Job: ceiling, back, step and floor of a refrigerated chamber at 2 to 10 °C, with foam behind. Meltwater and 70% ethanol reach it.

Zero is the floor, the cabinet's middle and its front face; y runs back.

- Side walls: inner faces at x = ±254; their 20 mm flanges lap over this part on the foam side.
- Plastic strips of the door opening, 1.5 mm thick from y = 0, hook over the floor at z = 115 and the ceiling at z = 1,481.
- The compressor bay below rises to z = 241 behind y = 344. Keep 38 mm of foam.
- The cooling coil mounts on a back face at y = 474: screws at x = ±211, z = 437 and 653. A sensor clip sits at x = 20, z = 1,380.
- Ceiling screws: x = 0 and ±240, y = 244 (fans); x = ±222, y = 60 (lamp).
- 16 mm sleeves: ceiling (0, 410) and (-190, 60); drain (0, 453.5).
- An 8 mm tube at x = -70, z = 707 and a 2 mm one at x = -172, z = 383 come through the back, their ends already bent 42 mm to the left.

3,000 a year.

A chamber that gets wet should have few seams. I fold ceiling, back, step, riser and floor from one 0.8 mm galvanised sheet, about 2,310 mm long, with four bends. No seam runs across it; those along the two side walls get sealant. It is laser-cut, and powder-coated once the side walls are spot-welded on. No mould as tall as the chamber is needed.

The sheet is 506.4 mm wide, which leaves 0.8 mm to each side wall. The step lies at y = 305 and z = 280, as low and as far back as 38 mm of foam over the compressor bay allows. The front edges stop at y = 1.5, behind the plastic strips, so the cold steel does not reach the warm front.

The two tubes arrive with bent ends that no round hole would pass, so each has a slot of 52 x 10 mm. Tape shuts the slots for foaming, and putty seals them once the tubes are brazed. Sleeves get 16.2 mm holes, close enough to seal. The ten tapping screws have 2.7 mm pilots.

CAD program (build123d, mm):

```python
"""Liner."""

from itertools import pairwise
from build123d import *

T = 0.8
DECK_T = 1
WALL, BAFFLE_Y, FLOOR, CEILING = 254, 432, 115, 1481  # faces of the chamber
DUCT = 42
BACK, STEP_Y, STEP_Z = BAFFLE_Y + DUCT, BAFFLE_Y - 127, FLOOR + 165
BAY_Z = 240
PROFILE_T = 1.5
SLEEVE_D = 16
PILOT = 2.7
BAFFLE_SCREW_X = 240
HOOD_Y = 255
LAMP_Y, LAMP_L = 60, 430
LEAD_WAYS = [(0, 410), (-190, LAMP_Y)]  # sleeves through the roof
COIL_Y = BAFFLE_Y + DUCT / 2
COIL_Z = 545
PASSES = 8
PASS_PITCH = 36
END_PLATE_X = 200
TAIL_X = 235
DRIER_Y = 375
SUCTION_XS = (-70, -165)
TROUGH_SIZE = (496, DUCT - 1, 15)
MOUTH_X = -END_PLATE_X - 12
PASS_ZS = [(k - (PASSES - 1) / 2) * PASS_PITCH for k in range(PASSES)]
INLET_AT, OUTLET_AT = (MOUTH_X + 40, COIL_Z + PASS_ZS[0] - PASS_PITCH), (SUCTION_XS[0], COIL_Z + PASS_ZS[-1] + PASS_PITCH)
RIGHT = (1, 0, 0)
FORE = (0, -1, 0)
UP = (0, 0, 1)
DOWN = (0, 0, -1)
BOTH = (-1, 1)


def at(x, y, z, out=UP):
    """A place whose z points out; on upright faces its y points up."""
    return Plane((x, y, z), x_dir=RIGHT if out[2] else Vector(UP).cross(Vector(out)), z_dir=out).location


HOOD_SCREWS = [at(s * BAFFLE_SCREW_X, HOOD_Y - 11, CEILING - T, DOWN) for s in (-1, 0, 1)]
COIL = at(0, COIL_Y, COIL_Z, FORE)
END_PLATES = [COIL * Rot(Z=angle) * Pos(X=END_PLATE_X) for angle in (180, 0)]
PLATE_HOLES = [Pos(11, s * 3 * PASS_PITCH, DECK_T - DUCT / 2) for s in BOTH]
PLATE_SCREWS = [place * hole for place in END_PLATES for hole in PLATE_HOLES]
PIPE_WAYS = [at(x, BACK, z, FORE) * Pos(X=-19) for x, z in (OUTLET_AT, INLET_AT)] + [at(TAIL_X - 19, DRIER_Y, BAY_Z, DOWN)]
LAMP_SCREWS = [at(s * (LAMP_L / 2 + 7), LAMP_Y, CEILING - 2, DOWN) for s in BOTH]
SENSOR_CLIP = at(20, BACK, 1380, FORE)
DRAIN = Pos(0, BACK - TROUGH_SIZE[1] / 2, STEP_Z)


def run(plane, sketch, span, mode=Mode.ADD):
    """Extrudes a section between two coordinates of the axis that is square to its plane."""
    axis = Vector([abs(c) for c in plane.z_dir])
    extrude(Pos(axis * min(span)) * plane.location * sketch, abs(span[1] - span[0]), dir=axis, mode=mode)


def fold(plane, points, span, t=T):
    """Sheet bent with an inside radius of one thickness; the metal lies left of the line through the points."""
    line = [Vector(p) for p in points]
    lefts = [Vector(UP).cross(b - a).normalized() for a, b in pairwise(line)]
    other = [p + (m + n) * (t / (1 + m.dot(n))) for p, m, n in zip(line, lefts[:1] + lefts, lefts + lefts[-1:])]
    with BuildSketch() as section:
        Polygon(*line, *other[::-1], align=None)
        for p, q, (m, n) in zip(line[1:], other[1:], pairwise(lefts)):
            for corner, radius in zip((p, q), (2 * t, t) if m.cross(n).Z > 0 else (t, 2 * t)):
                fillet(section.vertices().sort_by_distance(corner)[0], radius)
    run(plane, section.sketch, span)


def holes(places, d, depth=8):
    with Locations(*places):
        Hole(d / 2, depth)


def windows(places, w, h, slot=False):
    """Rectangles, or slots with round ends, through a sheet."""
    with BuildSketch() as shape:
        SlotOverall(max(w, h), min(w, h), rotation=90 * (h > w)) if slot else Rectangle(w, h)
    with Locations(*places):
        add(Pos(Z=-5) * Solid.extrude(shape.face(), (0, 0, 10)), mode=Mode.SUBTRACT)


LINER = [(PROFILE_T, CEILING), (BACK, CEILING), (BACK, STEP_Z), (STEP_Y, STEP_Z), (STEP_Y, FLOOR), (PROFILE_T, FLOOR)]

with BuildPart() as part:
    fold(Plane.YZ, LINER, (T - WALL, WALL - T))
    holes([*HOOD_SCREWS, *LAMP_SCREWS, *PLATE_SCREWS, SENSOR_CLIP], PILOT)
    holes([*[(x, y, CEILING) for x, y in LEAD_WAYS], DRAIN], SLEEVE_D + 0.2)
    windows(PIPE_WAYS[:2], 52, 10)

result = part.part
```
